The battery of a small flying tracked robot is changed from below, by hand, and this door carries it. From the opening's centre (x across, y lengthwise), the deck above has a 53.2 x 85.2 mm opening and M3 threads at (±37.5, 0), which begin 2.1 mm above its underside. The pack, 52 x 84 x 38.5 mm and 320 g, is bonded to the door and plugs in upwards when its underside is 7 mm below the deck's underside. The door pulls it off the plug again. A 2 mm foam gasket, 3 mm wide, lies between door and deck and should be squeezed to 1.3 mm. Captive M3 x 10 thumb screws with 4.2 mm high heads and 5.6 mm retaining washers hold the door. Neighbouring covers begin at y ±46.6, and nothing may hang more than 10 mm below the deck. In a hard landing the pack presses down with about 110 N. Splashes and rubble are usual; yearly need: 50.

I make the door a shallow tray, 64 x 92 mm and 9 mm below the deck at its lowest. With its ribs, ears and undercut rim it would need a costly mould, so it is printed in PA12.

The floor is 1 mm and the walls 1.2, with bevelled lower edges. Two low ribs set the pack at the height its plug needs. Thin upright ribs, 0.3 mm off the pack, locate it for bonding. The top edge turns inward to a 3 mm rim for the gasket.

Each screw sits in an ear on the long side. Its boss rises 1.3 mm above the rim and meets the deck, so the gasket's squeeze doesn't depend on how hard a user turns. A recess in the boss, 3.6 mm deep, hides the 0.5 mm retaining washer and lets a loosened screw drop 3.1 mm. The screw's seat is 5.3 mm below the deck, so the screw leaves its thread after 2.6 mm, and its head hangs 9.5 mm below the deck. With seat and recess floor 0.8 mm higher, the screw could drop only 2.3 mm and would need 3.4: for the last 1.1 mm the washer would be forced against the boss and might come off.

In the hard landing each screw takes 55 N. The thin floor between pack and wall is the weak place, and a drop test has to prove it.

CAD program (FreeCAD, mm):

```python
"""Belly cover. Z = 104 is the deck's underside. The battery door is bonded to its pack, which it draws off the plug. Turned round, the pack stands on the plug and the thumb screws don't reach."""

import math
import FreeCAD as App
import Part
from FreeCAD import Vector

DECK_Z = 104
BATTERY = (52, 84, 38.5)
BATTERY_Z = 97
GUIDE_PLAY = 0.3
BELLY_Z = 95
BELLY_BOX = (32, 46)
BELLY_EDGE = 2.5
GASKET_T = 1.3
BELLY_RIM = 3
BELLY_T = 1
BELLY_WALL = 1.2
THUMB_X = 37.5
THUMB_SEAT = 98.7
RETAINER = (5.6, 0.5)
CLEAR = {2: 2.4, 2.5: 2.9, 3: 3.4, 4: 4.5, 5: 5.5}
SIDES = (1, -1)


def four(x, y):
    return [(x, y), (-x, y), (-x, -y), (x, -y)]


THUMB_SCREWS = [(way * THUMB_X, 0) for way in SIDES]


def rod(d, low, high, at=(0, 0)):
    return Part.makeCylinder(d / 2, high - low, Vector(at[0], at[1], low))


def rods(d, low, high, spots):
    return [rod(d, low, high, at) for at in spots]


def slab(face, low, high):
    return face.translated(Vector(0, 0, low)).extrude(Vector(0, 0, high - low))


def brick(xs, ys, zs):
    return Part.makeBox(*(abs(b - a) for a, b in (xs, ys, zs)), Vector(*map(min, (xs, ys, zs))))


def chamfer_bottom(solid, low, size):
    return solid.makeChamfer(size, [e for e in solid.Edges if abs(e.CenterOfMass.z - low) < 1e-3])


BELLY_TOP = DECK_Z - GASKET_T
BOX_PLAN = (0, *BELLY_BOX)


def belly_plan(plan, inset=0):
    """A plan is its middle along Y, its half width and its half length."""
    middle, half_x, half_y = plan
    arcs = [
        Part.makeCircle(6 - inset, Vector(x, middle + y, 0), Vector(0, 0, 1), 90 * k, 90 * (k + 1))
        for k, (x, y) in enumerate(four(half_x - 6, half_y - 6))
    ]
    edges = []
    for arc, following in zip(arcs, arcs[1:] + arcs[:1]):
        edges += [arc, Part.makeLine(arc.Vertexes[-1].Point, following.Vertexes[0].Point)]
    return Part.Face(Part.Wire(edges))


def tray(plan):
    """A part of the belly, with a rim for its gasket."""
    room = slab(belly_plan(plan, BELLY_WALL), BELLY_Z + BELLY_T, BELLY_TOP - BELLY_WALL)
    room = chamfer_bottom(room, BELLY_Z + BELLY_T, BELLY_EDGE - BELLY_T)
    shell = slab(belly_plan(plan), BELLY_Z, BELLY_TOP)
    shell = chamfer_bottom(shell, BELLY_Z, BELLY_EDGE)
    return shell.cut(room).cut(slab(belly_plan(plan, BELLY_RIM), BELLY_Z + BELLY_T, BELLY_TOP))


wall, floor = BELLY_BOX[0] - BELLY_WALL, BELLY_Z + BELLY_T
parts = []
# Ears, whose bosses set the gasket's squeeze, and ribs that seat and locate the pack
for way in SIDES:
    ear = [(wall, 9), (THUMB_X + 1.5, 4.3), (THUMB_X + 1.5, -4.3), (wall, -9), (wall, 9)]
    parts.append(slab(Part.Face(Part.makePolygon([Vector(way * x, y, 0) for x, y in ear])), THUMB_SEAT, BELLY_TOP))
    parts.append(brick((-BATTERY[0] / 2, BATTERY[0] / 2), (way * 19, way * 25), (floor, BATTERY_Z)))
parts += rods(9.2, THUMB_SEAT, DECK_Z, THUMB_SCREWS)
for along in (6, 28):
    for x, y in four(BATTERY[0] / 2 + GUIDE_PLAY, along):
        parts.append(brick((x, math.copysign(wall + 0.2, x)), (y - 0.6, y + 0.6), (floor, BELLY_TOP - 1)))
for x, y in four(17, BATTERY[1] / 2 + GUIDE_PLAY):
    parts.append(brick((x - 0.6, x + 0.6), (y, math.copysign(BELLY_BOX[1] - 1, y)), (floor, BELLY_TOP - 1)))
belly = tray(BOX_PLAN).multiFuse(parts).removeSplitter()
# The washer's recess lets a loosened screw drop 3.1; it leaves its thread after 2.6
for hole in rods(RETAINER[0] + 0.5, BELLY_TOP - 2.3, DECK_Z, THUMB_SCREWS) + rods(CLEAR[3], BELLY_Z, DECK_Z, THUMB_SCREWS):
    belly = belly.cut(hole)

result = belly.removeSplitter()
Part.show(result)
```
